- Lower half of the cap from which a robot releases disinfectant fog. It brings the fog in from a pipe and carries the cap. Datum: the robot's axis on the head's crown.
- Below the crown is a push-fit socket for 50 mm pipe, fixed to the column: mouth 57 wide at −17, seal from −30 to −23, inner stop at −50. The cap is lowered into it blind, with the head, and may be 5 mm off centre.
- The crown is 3.5 thick, with a hole 53 wide in the middle for the way to the pipe. It has three 3.9 holes on radius 35, for 3.5 mm tapping screws 13 long from below; they pass a circuit board 1.6 thick, 86 across, with a bore of 54.
- A translucent neck stands round them, its top at 33, inner radius 45.2, outer 47.7.
- Above, a band of outside radius 149 begins at 60; its foot has a rebate 3 deep inside radius 147.35.
- Condensed fog must not reach the board. 1,000 a year.

Making spigot and dish one piece leaves no joint inside the cap above the circuit board. It is moulded in ABS with a 3.5 mm wall and painted.

The spigot runs down to −47, past the seal and 3 short of the stop. Its end tapers to radius 23, and with a mouth of 28.5 the two still find each other 5 mm off centre. From the rim the dish falls to radius 50, and from there to the pipe it is level. Most condensate runs back down the pipe, but a film stays on the level part.

Three bosses stand on the board and clamp it to the crown. Their screw holes are 11 deep. The bosses are also cored from above, to avoid sink marks, but 2 mm of floor stays between core and screw, so fog can't leak down the thread. The cores will hold a few drops.

A ring 3 deep, 45 in radius, centres the neck from inside, but doesn't seal it. Fog that settles on the cap's outside can run along the dish's underside to this joint and would drip in beside the board, so the neck's top gets a bead of silicone all round before the cap is screwed on. It is a neutral-cure alkoxy one, for the acid or oxime that others give off can attack the board's copper. To take the cap off again, the bead is cut from outside. At the rim a lip 1.65 thick stands 3 mm up into the band's rebate for gluing.

The part in build123d (millimetres):

```python
"""Cap dish. Heights are from the floor: the crown, the brief's datum, is at z = 1217."""

import math
from build123d import *

WALL = 3.5
LIP, LAP, LAP_PLAY = 1.65, 3, 0.2  # lap joint between two shells
CROWN_Z = 1217
NECK_R, NECK_TOP, NECK_WALL = 48, 1250, 2.5
NECK = [(108, CROWN_Z), (107.9, 1220.5, 2), (NECK_R + 0.3, 1229, 2), (NECK_R - 0.3, NECK_TOP)]
CAP_SCREW_R = 35
CAP_WALL = 3.5
BAND_Z = 1277
BAND_TOP = 1301
RISER_D = 50
SPIGOT_Z = 1170
SPIGOT_LEAD = 6
CAP_DISH = [(RISER_D / 2 - 2, SPIGOT_Z), (RISER_D / 2 - 0.4, SPIGOT_Z + SPIGOT_LEAD), (RISER_D / 2 + 0.3, NECK_TOP, 1), (NECK_R + 2, NECK_TOP, 10), (114, 1259, 120), (148, 1273, 4), (149, BAND_Z)]
CAP_BAND = [(149, BAND_Z), (147.5, BAND_TOP)]
BOARD_T = 1.6
UP = (Align.CENTER, Align.CENTER, Align.MIN)


def sin(degrees):
    return math.sin(math.radians(degrees))


def cos(degrees):
    return math.cos(math.radians(degrees))


def circle_of(radius, count, start=0, centre=(0, 0)):
    return [(centre[0] + radius * cos(start + k * 360 / count), centre[1] + radius * sin(start + k * 360 / count)) for k in range(count)]


def outline(corners):
    """A sketch through corners (x, y) or (x, y, blend radius)."""
    with BuildSketch() as sketch:
        Polygon(*[c[:2] for c in corners], align=None)
        for x, y, *blend in corners:
            if blend and blend[0] > 0:
                fillet(sketch.vertices().sort_by_distance((x, y, 0))[0], blend[0])
    return sketch.sketch


def inset(corners, depth, least=0.5):
    """The same run of corners, moved to its left by depth."""
    ways = [(Vector(b[:2]) - Vector(a[:2])).normalized() for a, b in zip(corners, corners[1:])]
    moved = []
    for corner, a, b in zip(corners, [ways[0], *ways], [*ways, ways[-1]]):
        spot = Vector(corner[:2]) + Vector(-a.Y - b.Y, a.X + b.X) * (depth / (1 + a.dot(b)))
        blend = max(corner[2] - math.copysign(1, a.cross(b).Z) * depth, least) if len(corner) > 2 else 0
        moved.append((spot.X, spot.Y, blend))
    return moved


def wall_line(corners, depth, least=0.5):
    """The inside of a shell's wall, with no blend under least: an upright end keeps its height, so that rims are flat."""
    line = inset(corners, depth, least)
    for end, near in ((0, 1), (-1, -2)):
        run, rise = (corners[near][k] - corners[end][k] for k in (0, 1))
        if abs(rise) > abs(run):
            line[end] = (line[end][0] + (corners[end][1] - line[end][1]) * run / rise, corners[end][1])
    return line


def turned(corners):
    with BuildPart() as body:
        revolve(Plane.XZ * outline(corners), Axis.Z)
    return body.part


def shell(corners, wall, least=0.5):
    return turned(corners + wall_line(corners, wall, least)[::-1])


def ring(inner, outer, z0, z1):
    return turned([(inner, z0), (outer, z0), (outer, z1), (inner, z1)])


def bores(spots, d, z0, z1, plane=Plane.XY, mode=Mode.SUBTRACT):
    """Round holes, or pins, in the part that is being built."""
    with Locations(*[plane.location * Pos(x, y, z0) for x, y in spots]):
        Cylinder(d / 2, z1 - z0, align=UP, mode=mode)


def lap_lip(radius, z, way):
    """The inner half of a wall of that outer radius, standing on past its rim."""
    return ring(radius - WALL, radius - WALL + LIP, *sorted((z - way * 0.5, z + way * LAP)))


CAP_SPOTS = circle_of(CAP_SCREW_R, 3, 30)

foot, pilot = CROWN_Z + BOARD_T, NECK[-1][0] - NECK_WALL - LAP_PLAY
with BuildPart() as dish:
    add(shell(CAP_DISH, CAP_WALL))
    add(lap_lip(CAP_BAND[0][0], BAND_Z, 1))
    add(turned([(pilot - 2.1, NECK_TOP + 0.5), (pilot - 1.9, NECK_TOP - LAP), (pilot - 0.5, NECK_TOP - LAP), (pilot, NECK_TOP), (pilot, NECK_TOP + 0.5)]))  # centres the neck; silicone on the neck's top seals the joint
    with Locations(*[(x, y, foot) for x, y in CAP_SPOTS]):  # screw bosses, cored from above
        Cone(3.6, 4.2, NECK_TOP + 1 - foot, align=UP)
    bores(CAP_SPOTS, 2.8, foot, foot + 11)
    with Locations(*[(x, y, foot + 13) for x, y in CAP_SPOTS]):
        Cone(1.7, 2.2, NECK_TOP + 6 - foot - 13, align=UP, mode=Mode.SUBTRACT)

result = dish.part
```
